This piece joins one side of a sliding cabinet door to its rail carriage and drive belt; a second one serves the other side. Datum: centre of the carriage's outer face, x forward, y outward, z along the travel.

- Carriage: 27 wide, M3 threads at x ±10, z ±10. Its side at x −13.5 is a true face.
- Belt clamp: under the same plane, taking 2.9 mm screws at x 25, z ±7.5. One belt may pull with 37 N.
- Door: its rounded corner's inner face has radius 67 about x −102, y −62. Level lugs with 3.2 mm holes for M3 lie above and below this piece, at x −146.5, y −17.5.
- A fixed plate at x −88 to −93 has a slot that begins at y −3 and is 374 high. The door travels 279.

A guest may lean on the door with 50 N along x at this side. The door must not be fitted askew. 4,000 a year; same piece left and right.

Seen from above the piece has one constant outline, so it is a 6063-T6 extrusion sawn to height and drilled in a jig. The slot less the travel leaves 95 mm, and a height of 92 gives 1.5 mm at each end.

The blade is 3 mm thick. It runs from the belt clamp past the carriage, then bends round the door's corner at 65 mm outside radius, 2 mm inside the door's face. It ends in an eye 7 mm across, tapped M3 from both ends for the lugs' screws.

A shoulder 2 mm high bears on the carriage's true side over the whole contact, so the door cannot be set askew. Four countersunk screws then hold the blade down.

A lean of 50 N, about 19 mm off the blade, bends it with 0.95 N m. On 92 × 3²/6 = 138 mm³ that is 7 MPa. Vertical pulls work on the 92 mm height and hardly stress it.

The piece is symmetrical about mid-height, so turned over it fits the other side.

The part in CadQuery (millimetres):

```python
"""Upper bracket."""

import math
import cadquery as cq

CORNER_X = 171
CORNER_Y = 125
DOOR_INSET, RAIL_X = 0, -69
BLADE_Y, BLADE_T, BRACKET_H, BRACKET_EYE_R = 187, 3, 92, 63
SHOULDER_W, SHOULDER_H, SINK_D = 3, 2, 6.8  # a blade's shoulder bears on the side of its carriage; its screws are ISO 10642
CARRIAGE_W = 27
CARRIAGE_PITCH = 20
SHAFT_OFFSET = 36.5
BELT_PITCH = 3
PULLEY_TEETH = 24
PULLEY_R = PULLEY_TEETH * BELT_PITCH / (2 * math.pi)
CLAMP_SCREW_PITCH = 15
CLEAR = {3: 3.4, 4: 4.5, 5: 5.5, 6: 6.6}  # ISO 273, medium
PITCH = {3: 0.5, 4: 0.7, 5: 0.8, 6: 1, 8: 1.25}

blade_y = BLADE_Y - DOOR_INSET
centre_x, centre_y = -CORNER_X - RAIL_X, CORNER_Y - blade_y
r = blade_y - CORNER_Y


def radial(r, degrees):
    """A point about the centre of the bend."""
    a = math.radians(degrees)
    return centre_x + r * math.cos(a), centre_y + r * math.sin(a)


def tapped_hole(d, depth):
    """A blind thread, with its core hole three pitches deeper and the drill's point."""
    core, deep = d - PITCH[d], depth + 3 * PITCH[d]
    return (
        cq.Workplane("XZ")
        .polyline([(0, 0), (d / 2, 0), (d / 2, depth), (core / 2, depth), (core / 2, deep), (0, deep + 0.3 * core)])
        .close()
        .revolve(360, (0, 0), (0, 1))
    )


CLAMP_X = SHAFT_OFFSET - PULLEY_R
tip = CLAMP_X + 6
shoulder_x = -CARRIAGE_W / 2
eye = radial(BRACKET_EYE_R - DOOR_INSET, 135)

# A door bracket from above, about its carriage: an eye for the door's screws, a bend round the corner, and the blade with the shoulder that squares it.
bracket = (
    cq.Workplane("XY")
    .moveTo(tip, 0)
    .lineTo(shoulder_x, 0)
    .lineTo(shoulder_x, -SHOULDER_H)
    .lineTo(shoulder_x - SHOULDER_W, -SHOULDER_H)
    .lineTo(shoulder_x - SHOULDER_W, 0)
    .lineTo(centre_x, 0)
    .threePointArc(radial(r, 112.5), radial(r, 135))
    .lineTo(*radial(r + BLADE_T, 135))
    .threePointArc(radial(r + BLADE_T, 112.5), (centre_x, BLADE_T))
    .lineTo(tip, BLADE_T)
    .close()
    .extrude(BRACKET_H / 2, both=True)
)
bracket = bracket.union(cq.Workplane("XY").moveTo(*eye).circle(3.5).extrude(BRACKET_H / 2, both=True))

clamp_holes = (
    cq.Workplane("XZ")
    .pushPoints([(CLAMP_X, CLAMP_SCREW_PITCH / 2), (CLAMP_X, -CLAMP_SCREW_PITCH / 2)])
    .circle(CLEAR[3] / 2)
    .extrude(5, both=True)
)
bracket = bracket.cut(clamp_holes)

bracket = (
    bracket.copyWorkplane(cq.Workplane("ZX", origin=(0, BLADE_T, 0)))
    .rarray(CARRIAGE_PITCH, CARRIAGE_PITCH, 2, 2)
    .cskHole(CLEAR[3], SINK_D, 90, depth=BLADE_T + 1)
)

thread = tapped_hole(3, 9).translate((*eye, -BRACKET_H / 2))
bracket = bracket.cut(thread).cut(thread.mirror("XY"))

result = bracket
```
